A robot hand's forearm needs two uprights, 400 a year, to join its base to its top plate. Measure x and y from the forearm's centre line and z from the arm flange. The base ends at z 35 and the top plate starts at z 215. Each meets the upright with two M2.5 screws at x 30.75, y ±21, and two 2 mm dowels at x 30.75, y ±17.6, which reach up to 3.7 mm into it. Servo decks lie against it at y ±23.5, each held by M2 screws at x 30.75, z 50, 120 and 190. Servos reach out to x 28, and the covers' inner faces are at x 33.5. The covers leave a slit 6.4 mm wide about y 0, to be filled flush at x 34.5. Each upright takes 25 N along y, acting 315 mm above its lower end. Keep it light.

The moment at the foot is 25 N x 315 mm = 7.9 N m, and stiffness along y comes from material far from the middle. I mill the wall from 6061 as a frame 47 mm wide and 4.5 mm thick, with six windows of 16 x 53 mm. That leaves edge rails of 4.5 x 4.5 mm, which see about 10 MPa, or 18 where an M2 hole takes 2 mm out of them. Their own bending between the crossbars adds some 20 MPa. All this is far below the alloy's yield.

A strip 6 mm wide stands out to x 34.5 and fills the slit with 0.2 mm to each cover. Behind it the middle bar is thinned, to 3 mm with the strip, because it carries little. The window corners have a 4.2 mm radius for a stout cutter. The end screws' threads and the dowel holes lie in the solid ends, the decks' threads in the edge rails, and all are cut in a jig.

The model, in build123d:

```python
"""Side wall. Its centre strip shows between the two covers."""

from build123d import *

BOTH = (1, -1)
PITCH = {1.6: 0.35, 2: 0.4, 2.5: 0.45, 3: 0.5, 4: 0.7}
BOND = 0.02
ARM_X = 34.5
BASE_TOP = 35
COVER_TOP = 215
STRIP_Y = 3
WALL_IN = 28.5
WALL_OUT = 33
WALL_WEB = 31.5
DECK_Y = 23.5
WALL_X = 30.75
WALL_SCREW_Y = 21
WALL_DOWEL, WALL_DOWEL_Y, WALL_DOWEL_OUT = (2, 6), 17.6, 2.3
DECK_SCREW_Z = (50, 120, 190)
Y = Vector(0, 1, 0)
Z = Vector(0, 0, 1)
UP = (Align.CENTER, Align.CENTER, Align.MIN)
CUT = Mode.SUBTRACT


def side(x):
    """Sketch plane square to x, with y and z as its coordinates."""
    return Plane.YZ.offset(x)


def slab(xs, ys, zs, mode=Mode.ADD):
    """A box between two values on each axis."""
    with Locations([tuple(sum(pair) / 2 for pair in (xs, ys, zs))]):
        Box(*(abs(a - b) for a, b in (xs, ys, zs)), mode=mode)


def rods(points, way, d, length, mode=Mode.ADD):
    with Locations([Plane(p, z_dir=way).location for p in points]):
        Cylinder(d / 2, length, align=UP, mode=mode)


def holes(points, way, d, depth):
    rods(points, way, d, depth, CUT)


def tapped(points, way, d, depth):
    """Blind threads, with the tap drill running on below them."""
    holes(points, way, d, depth)
    holes(points, way, d - PITCH[d], depth + 2.5 * PITCH[d])


def dowel_holes(points, way, d, depth):
    holes(points, way, d + BOND, depth)


def quad(x, y):
    return [(sx * x, sy * y) for sx in BOTH for sy in BOTH]


def wall_dowels(z):
    return [(x, y, z) for x, y in quad(WALL_X, WALL_DOWEL_Y)]


length, middle = COVER_TOP - BASE_TOP, (COVER_TOP + BASE_TOP) / 2
with BuildPart() as part:
    with BuildSketch(side(WALL_IN)):
        with Locations((0, middle)):
            Rectangle(2 * DECK_Y, length)
            with GridLocations(2 * STRIP_Y + 16, 56, 2, 3):
                RectangleRounded(16, 53, 4.2, mode=CUT)
    extrude(amount=WALL_OUT - WALL_IN)
    with BuildSketch(side(WALL_IN)):  # the middle bar is thinned behind the strip
        with Locations([(0, middle + 56 * k) for k in (-1, 0, 1)]):
            Rectangle(4 * STRIP_Y, 44)
    extrude(amount=WALL_WEB - WALL_IN, mode=CUT)
    slab((WALL_OUT, ARM_X), (-STRIP_Y, STRIP_Y), (BASE_TOP, COVER_TOP))
    for z, way in ((BASE_TOP, Z), (COVER_TOP, -Z)):
        tapped([(WALL_X, s * WALL_SCREW_Y, z) for s in BOTH], way, 2.5, 5.2)
        dowel_holes(wall_dowels(z)[:2], way, WALL_DOWEL[0], WALL_DOWEL[1] - WALL_DOWEL_OUT)
    for s in BOTH:
        holes([(WALL_X, s * DECK_Y, z) for z in DECK_SCREW_Z], Y * -s, 2, 4.6)

result = part.part
```
